- Job: hold the front bearing of a closed 10,000 rpm motor and shut that end of its casing to IP66.
- Datum: the casing's end face, Z 0, with +Z outward. Casing bore 48 mm, outside 51 mm. Cooling air passes just outside it, so nothing may project there.
- Bearing: 12 x 28 x 8 mm, from Z -6 to Z 2. Its inner ring is 17.1 mm across and must turn freely.
- A ring screwed into the housing presses on the bearing's outer ring with 1.4 kN. This force must reach the casing through the part.
- Inside, the winding's ends reach up to Z -5.5, between 34 and 45 mm diameter. A 17 mm rotor hub turns behind the bearing; the rotor's body, 25 mm across, reaches up to Z -8.
- Bearing loads: 170 N radial, 50 N axial, inward.
- 200 a year.

Every neighbour is round, so the part is purely turned, from 6061-T6. The motor side comes first; the bearing seat is then cut with the finished spigot held true.

A 48 mm spigot centres it in the casing and carries an O-ring. It stops at Z -4.5, 1 mm short of the winding. The bearing has to sit deeper, so a 32 mm boss goes on down inside the winding's 34 mm opening. This saves height.

The bearing rests on a 1.2 mm shoulder with a 23 mm bore, clear of the inner ring. The O-ring does not seal the bearing's seat, so the shoulder is laid in non-setting sealant at assembly, to keep water from creeping round the outer ring. The clamp force shears it over π x 28 x 1.2 = 106 mm²: 13 MPa. A flange 1.7 mm thick passes the force to the casing. It leaves the bearing 0.3 mm proud, so the clamping ring meets the bearing and not the carrier. The flange ends at 51 mm, flush with the casing, and leaves the air its path.

CAD program (OpenSCAD, mm):

```openscad
// Front carrier.

$fn = 96;

LEAD_IN = 0.5;
PILOT_PLAY = 0.04;
FLANGE_T = 6;
RIM_CHAMFER = 0.7;
PLATE_T = 5;
Z_HOUSING = FLANGE_T + PLATE_T;
FOOT_RING_H = 10;
FRONT_BEARING = [12, 28, 8, 17.1];  // 6001-2RS
Z_FRONT_BEARING = 61;
STATOR_D = 48;
CASING_D = 51;
CASING_L = 44;
GROOVE_W = 2;
GROOVE_DEPTH = 1.15;
Z_REAR_CARRIER = Z_HOUSING + FOOT_RING_H;
SEAT_T = 2;
Z_CASING = Z_REAR_CARRIER + SEAT_T;
Z_FRONT_CARRIER = Z_CASING + CASING_L;
FRONT_FLANGE_T = 1.7;
FRONT_SPIGOT_H = 4.5;
FRONT_GROOVE_Z = -2.2;
FRONT_BOSS_D = 32;
FRONT_LIP_BORE = 23;
FRONT_LIP_T = 1.2;

// An O-ring groove in a spigot, as points of a rising profile.
function ring_groove(diameter, z) =
    let (r = (diameter - PILOT_PLAY) / 2, root = diameter / 2 - GROOVE_DEPTH)
    [
        [r, z - GROOVE_W / 2],
        [root, z - GROOVE_W / 2],
        [root, z + GROOVE_W / 2],
        [r, z + GROOVE_W / 2],
    ];

FRONT_SHOULDER = Z_FRONT_BEARING - Z_FRONT_CARRIER;
FRONT_LIP_Z = FRONT_SHOULDER - FRONT_LIP_T;
SPIGOT_R = (STATOR_D - PILOT_PLAY) / 2;

FRONT_CARRIER_PROFILE = [
    // boss
    [FRONT_LIP_BORE / 2, FRONT_LIP_Z],
    [FRONT_BOSS_D / 2 - LEAD_IN, FRONT_LIP_Z],
    [FRONT_BOSS_D / 2, FRONT_LIP_Z + LEAD_IN],
    [FRONT_BOSS_D / 2, -FRONT_SPIGOT_H],
    // spigot
    [SPIGOT_R - LEAD_IN, -FRONT_SPIGOT_H],
    [SPIGOT_R, -FRONT_SPIGOT_H + LEAD_IN],
    each ring_groove(STATOR_D, FRONT_GROOVE_Z),
    [SPIGOT_R, 0],
    // flange
    [CASING_D / 2, 0],
    [CASING_D / 2, FRONT_FLANGE_T - RIM_CHAMFER],
    [CASING_D / 2 - RIM_CHAMFER, FRONT_FLANGE_T],
    // bearing seat
    [FRONT_BEARING[1] / 2 + LEAD_IN, FRONT_FLANGE_T],
    [FRONT_BEARING[1] / 2, FRONT_FLANGE_T - LEAD_IN],
    [FRONT_BEARING[1] / 2, FRONT_SHOULDER],
    [FRONT_LIP_BORE / 2, FRONT_SHOULDER],
];

rotate_extrude()
    polygon(FRONT_CARRIER_PROFILE);
```
